- Job: carry one motor of a folding quadcopter, and fold 111° by hand toward the body.
- Datum, mm: pivot at the origin, x outward, z up, folding toward +y.
- Pivot: a 6 mm post; the roof over it is at z 6.1.
- Body stops: flats tangent to a circle of 6.6 mm radius about the pivot, normal at 245° when open and 45° when folded.
- A spring nose of 1 mm radius must click in at 220.5° (open) and 109.5° (folded).
- Motor: axis at (90.5, −5.5), foot at z 3.4, three M1.6 screws from below on a 12 mm circle, bell 18.5 across from z 6.9 up.
- Three 1 mm wires run hidden from motor to pivot and leave upward there.
- A cover closes the underside at z 0, and under the motor it is a cup down to z −3.8. Its 1.4 mm screws are at (29, −5.5), (72.5, −5.5) and (89.6, −3.8), where it meets the arm's bosses at z 1, 1 and −1.2.
- Loads: 1.1 N thrust, 11 mN m motor torque, and a child's 15 N at the motor, any way.
- Outdoors, dry. 100,000 a year.

Hidden wires and a low mass call for a hollow arm. I make it a channel that is open below, which a plain two-plate mould can draw in ABS.

The child's 15 N decides the root. It is 11 mm wide and 5.9 mm deep with 2 mm walls and a middle rib. Sideways against the open stop it sees about 15 × 84 / 95 = 13 MPa. Up or down it sees some 34 MPa if the cover carries nothing, which is nearer to ABS's yield of about 40 and should be tested. Farther out the load's lever is shorter, so the walls drop to 1.3 mm and the beam tapers from 13.2 to about 10.4 mm wide.

The eye has two notches 0.45 mm deep for the spring, and a curved slot in its roof where the wires come up beside the post. The motor sits in a round pod on a 1.2 mm floor, with a rim around its foot.

CAD program (FreeCAD, mm):

```python
"""Rear arm right."""

import math
import FreeCAD as App
import Part
from FreeCAD import Vector

SHELL, WALL, THIN = 1.4, 1.2, 1.0  # the neck's roof and ribs; the pod's floor; the eye's wall and roof
DRAFT = math.tan(math.radians(0.7))
SMALL_PILOT = 1.1
SMALL_BOSS = 3.0
ARM = dict(heading=-22.5, length=90.5, offset=5.5, fold=111, ridge=1.8, tips=(20.5, 24.5), end=5.2)
EYE_R = 6.6
NECK_HALF = 5.5
NECK_H = 5.9
BEAM_HALF = 6.6
BEAM_TOP, BEAM_DROP, BEAM_BEVEL, CHEVRON_X = 7.3, 2.3, 1.3, 17
POST_D = 6
HUB_D = 8.3
BEAM_WALL, ROOT_WALL, STOP_T = 1.3, 2, 2
WIRE_R, WIRE_SLOT = (HUB_D / 2 + EYE_R - THIN) / 2, (100, 195)
POD_D = 21.4
POD_H = 6.5
POD_FLOOR = 3.4
COVER_SCREWS = (29, -18)  # from the pivot and from the rotor
POD_SCREW = (-0.9, 1.7)
POD_SCREW_Z = -2.2
NECK_DIMPLE, DIMPLE_D = (10, -3.5), 1.8  # on the rear arms
DETENT_ANGLE = 198
DETENT_NOSE = 1.0
NOTCH = 0.45
MOTOR_PCD = 12
MOTOR_SCREW = 1.6


def outline(corners, inset, at):
    """A closed wire through corners (x, y, radius), counter-clockwise, drawn in by inset."""
    spots, ends = [Vector(c[0], c[1], 0) for c in corners], []
    for k, corner in enumerate(corners):
        a = (spots[k] - spots[k - 1]).normalize()
        b = (spots[(k + 1) % len(spots)] - spots[k]).normalize()
        turn = math.atan2(a.cross(b).z, a.dot(b))
        inward = Vector(-a.y - b.y, a.x + b.x, 0).normalize()
        tip = spots[k] + inward * (inset / math.cos(turn / 2))
        r = max(corner[2] - math.copysign(1, turn) * inset, 0.2) if corner[2] else 0
        back = r * abs(math.tan(turn / 2))
        start, end = tip - a * back, tip + b * back
        middle = tip + inward * math.copysign(r / math.cos(turn / 2) - r, turn)
        if ends and (start - ends[-1][2]).Length < 1e-5:
            # Arcs that meet lie on one circle and become one arc
            ends[-1] = (ends[-1][0], start, end)
        else:
            ends.append((start, middle, end))
    edges = []
    for (start, middle, end), following in zip(ends, ends[1:] + ends[:1]):
        if (end - start).Length > 1e-5:
            edges.append(Part.Arc(start, middle, end).toShape())
        if (following[0] - end).Length > 1e-5:
            edges.append(Part.LineSegment(end, following[0]).toShape())
    wire = Part.Wire(edges)
    wire.Placement = at
    return wire


def oblong(x0, x1, y0, y1, r=0):
    return [(x0, y0, r), (x1, y0, r), (x1, y1, r), (x0, y1, r)]


def tapered(corners, *levels):
    """A plan drawn through levels (height, inset)."""
    wires = [outline(corners, inset, App.Placement(Vector(0, 0, z), App.Rotation())) for z, inset in levels]
    return Part.makeLoft(wires, True, True)


def drafted(corners, tip, root):
    """A plan that has its size at the tip and grows toward its root."""
    return tapered(corners, (tip, 0), (root, -DRAFT * abs(root - tip)))


def block(x0, x1, y0, y1, z0, z1):
    return Part.makeBox(x1 - x0, y1 - y0, z1 - z0, Vector(x0, y0, z0))


def turned(profile, spot=(0, 0), seam=180):
    """A body of revolution through (diameter, height) steps, standing at spot, with its seam at an angle."""
    points = [Vector(0, 0, profile[0][1]), *(Vector(d / 2, 0, z) for d, z in profile), Vector(0, 0, profile[-1][1])]
    face = Part.Face(Part.makePolygon(points + points[:1]))
    body = face.revolve(Vector(0, 0, 0), Vector(0, 0, 1), 360)
    body.rotate(Vector(0, 0, 0), Vector(0, 0, 1), seam)
    body.translate(Vector(spot[0], spot[1], 0))
    return body


def pin(spot, d, z0, z1):
    return Part.makeCylinder(d / 2, z1 - z0, Vector(spot[0], spot[1], z0))


def boss(spot, d, tip, root, seam=180):
    return turned([(d, tip), (d + 2 * DRAFT * abs(root - tip), root)], spot, seam)


def rib(a, b, tip, root, t):
    run = Vector(b[0] - a[0], b[1] - a[1], 0)
    body = drafted(oblong(0, run.Length, -t / 2, t / 2), tip, root)
    body.rotate(Vector(0, 0, 0), Vector(0, 0, 1), math.degrees(math.atan2(run.y, run.x)))
    body.translate(Vector(a[0], a[1], 0))
    return body


def polar(r, angle):
    return r * math.cos(math.radians(angle)), r * math.sin(math.radians(angle))


ACROSS = App.Rotation(Vector(1, 1, 1), 120)  # plans in (y, z), drawn along x


def root_plan():
    """The eye and the cranked neck."""
    offset, normals = ARM["offset"], (45, 135, 190, 245)
    outer, inner = -offset - NECK_HALF, -offset + NECK_HALF
    eye = [(*polar(EYE_R / math.cos(math.radians(b - a) / 2), (a + b) / 2), EYE_R) for a, b in zip(normals, normals[1:])]
    crank = (EYE_R + outer * math.sin(math.radians(65))) / -math.cos(math.radians(65))
    return [*eye, (crank, outer, 8), (COVER_SCREWS[0] - 3, outer, 0), (COVER_SCREWS[0] - 3, inner, 0), (EYE_R * math.sqrt(2) - inner, inner, 4)]


def beam_half(x):
    return BEAM_HALF + (ARM["end"] - BEAM_HALF) * max(x - COVER_SCREWS[0], 0) / (ARM["length"] - 9 - COVER_SCREWS[0])


def beam(depth):
    """The tapering channel, with a bevel along its inner edge; or the room in it."""
    sections = []
    for x in (CHEVRON_X - 1 + 7 * bool(depth), COVER_SCREWS[0], ARM["length"] - 5):
        half, share = beam_half(x), max(x - COVER_SCREWS[0], 0) / (ARM["length"] - 5 - COVER_SCREWS[0])
        top = BEAM_TOP + (POD_H - 0.3 - BEAM_TOP) * share
        corners = [
            (-half, -4 - 2 * depth, 0),
            (half, -4 - 2 * depth, 0),
            (half, 0, 0),
            (half - 0.2, top - BEAM_BEVEL, 0.7),
            (ARM["ridge"] * half / BEAM_HALF, top, 2),
            (0.2 - half, top, 0.7),
            (-half, 0, 0),
        ]
        at = App.Placement(Vector(x, 0, 0), ACROSS)
        sections.append(outline([(y - ARM["offset"], z, r) for y, z, r in corners], depth, at))
    return Part.makeLoft(sections, True, True)


x, y = ARM["length"], -ARM["offset"]  # the pod's spot
cover_screw_spots = [(COVER_SCREWS[0], y), (x + COVER_SCREWS[1], y)]
pod_screw_spot = (x + POD_SCREW[0], y + POD_SCREW[1])


def pod_blend():
    """The webs that run from the beam into the pod."""
    half = beam_half(x - 18) - 0.5
    return [(x - 19, y - half, 0), (x - 11.5, y - half - 0.6, 9), (x - 5, y - 8.9, 0), (x - 5, y + 8.9, 0), (x - 11.5, y + half + 0.6, 9), (x - 19, y + half, 0)]


def wire_mouth():
    return drafted(oblong(x - 13, x - 5.5, y - 2.2, y + 2.2), POD_H - 2, -6)


def arm_room():
    """The wires' way from the pod to the eye."""
    channel = beam(BEAM_WALL).cut([turned([(POD_D - 0.3, -9), (POD_D, 9)], (x, y), seam=0), drafted(oblong(0, CHEVRON_X + 6.3, -20, 20), -9, 9)])
    neck = tapered(root_plan(), (-6, ROOT_WALL), (0, ROOT_WALL), (NECK_H - SHELL, ROOT_WALL + 0.1))
    eye = turned([(2 * (EYE_R - THIN), -6), (2 * (EYE_R - THIN), 0), (2 * (EYE_R - THIN) - 0.14, NECK_H - THIN)], seam=250)
    pod = turned([(POD_D - 2.2, -6), (POD_D - 2.2, 0), (POD_D - 2.3, POD_FLOOR - WALL)], (x, y))
    return neck.fuse([eye, channel, wire_mouth(), pod]).removeSplitter()


part = beam(0)
# The beam starts in a chevron, and its lower edges rise toward the pod
chevron = [(CHEVRON_X, y + ARM["ridge"] * 0.8, 1), (ARM["tips"][0] + 1, y - BEAM_HALF - 3, 0), (x + 5, y - 12, 0), (x + 5, y + 12, 0), (ARM["tips"][1] + 3, y + BEAM_HALF + 3, 0)]
part = part.common(tapered(chevron, (-5, 0), (0, 0), (NECK_H - 1.5, 0.1), (BEAM_TOP + 0.5, 1.4)))
rise = [(0, -BEAM_DROP), (0, -6), (x, -6), (x, 0), (x - 20, 0), (COVER_SCREWS[0], -BEAM_DROP), (0, -BEAM_DROP)]
part = part.cut(Part.Face(Part.makePolygon([Vector(px, -20, pz) for px, pz in rise])).extrude(Vector(0, 40, 0)))
part = part.cut(block(0, COVER_SCREWS[0], y - BEAM_HALF + THIN, y + BEAM_HALF - THIN, -6, 0)).removeSplitter()
for body in (
    tapered(root_plan(), (0, 0), (NECK_H - 0.3, 0.1), (NECK_H, 0.35)),
    turned([(POD_D, 0), (POD_D - 0.2, POD_H - 0.4), (POD_D - 0.9, POD_H)], (x, y)),
    tapered(pod_blend(), (0, 0), (2.2, 0.1), (4.6, 1.6)),
):
    part = part.fuse(body).removeSplitter()

# Hub, screw bosses and the ribs that tie the hub to the neck
inside = [boss((0, 0), HUB_D, 0, NECK_H, seam=250), *(boss(spot, SMALL_BOSS, THIN, BEAM_TOP) for spot in cover_screw_spots)]
inside += [
    rib(polar(3.4, -55), (8.4, y - 0.05), 0, BEAM_TOP, SHELL),
    rib((8, y), (COVER_SCREWS[0] - 3.2, y), 0, BEAM_TOP, SHELL),
    rib(polar(3.4, 250), polar(EYE_R, 250), 0, BEAM_TOP, SHELL),
]
inside.append(rib((11, y), (11, y - NECK_HALF), 0, BEAM_TOP, STOP_T))
part = part.cut(arm_room().cut(inside).removeSplitter()).removeSplitter()
part = part.cut([boss((0, 0), POST_D + 0.03, NECK_H + 1, -1), turned([(POST_D + 0.9, 0), (POST_D, 0.45)])])
part = part.cut([pin(spot, SMALL_PILOT, 0, 5.5) for spot in cover_screw_spots])
part = part.cut(turned([(DIMPLE_D - 0.8, NECK_H - 0.35), (DIMPLE_D, NECK_H)], NECK_DIMPLE))

# Motor seat
part = part.cut(boss((x, y), POD_D - 2.4, POD_FLOOR, POD_H + 1))
for angle in (0, 120, 240):
    dx, dy = polar(MOTOR_PCD / 2, angle)
    part = part.cut(pin((x + dx, y + dy), MOTOR_SCREW + 0.3, 0, POD_H))

# The boss of the screw that holds the cover's cup
part = part.fuse(boss(pod_screw_spot, SMALL_BOSS + 0.2, POD_SCREW_Z + THIN, POD_FLOOR - 0.5)).removeSplitter()
part = part.cut(pin(pod_screw_spot, SMALL_PILOT, POD_SCREW_Z, POD_H))

# Wire slot and the detent's two notches
first, last = WIRE_SLOT
half, z = 1.15 / 2, NECK_H - THIN - 0.5
outer = [Vector(*polar(WIRE_R + half, angle), z) for angle in (first, (first + last) / 2, last)]
inner = [Vector(*polar(WIRE_R - half, angle), z) for angle in (last, (first + last) / 2, first)]
first_cap = Vector(*polar(WIRE_R, first), z) + Vector(*polar(half, first - 90), 0)
last_cap = Vector(*polar(WIRE_R, last), z) + Vector(*polar(half, last + 90), 0)
slot = Part.Wire([
    Part.Arc(*outer).toShape(),
    Part.Arc(outer[2], last_cap, inner[0]).toShape(),
    Part.Arc(*inner).toShape(),
    Part.Arc(inner[2], first_cap, outer[0]).toShape(),
])
part = part.cut(Part.Face(slot).extrude(Vector(0, 0, 2)))
for angle in (0, ARM["fold"]):
    part = part.cut(boss(polar(EYE_R - NOTCH + DETENT_NOSE, DETENT_ANGLE - ARM["heading"] - angle), 2 * DETENT_NOSE, 0, NECK_H + 1))

result = part.removeSplitter()
Part.show(result)
```
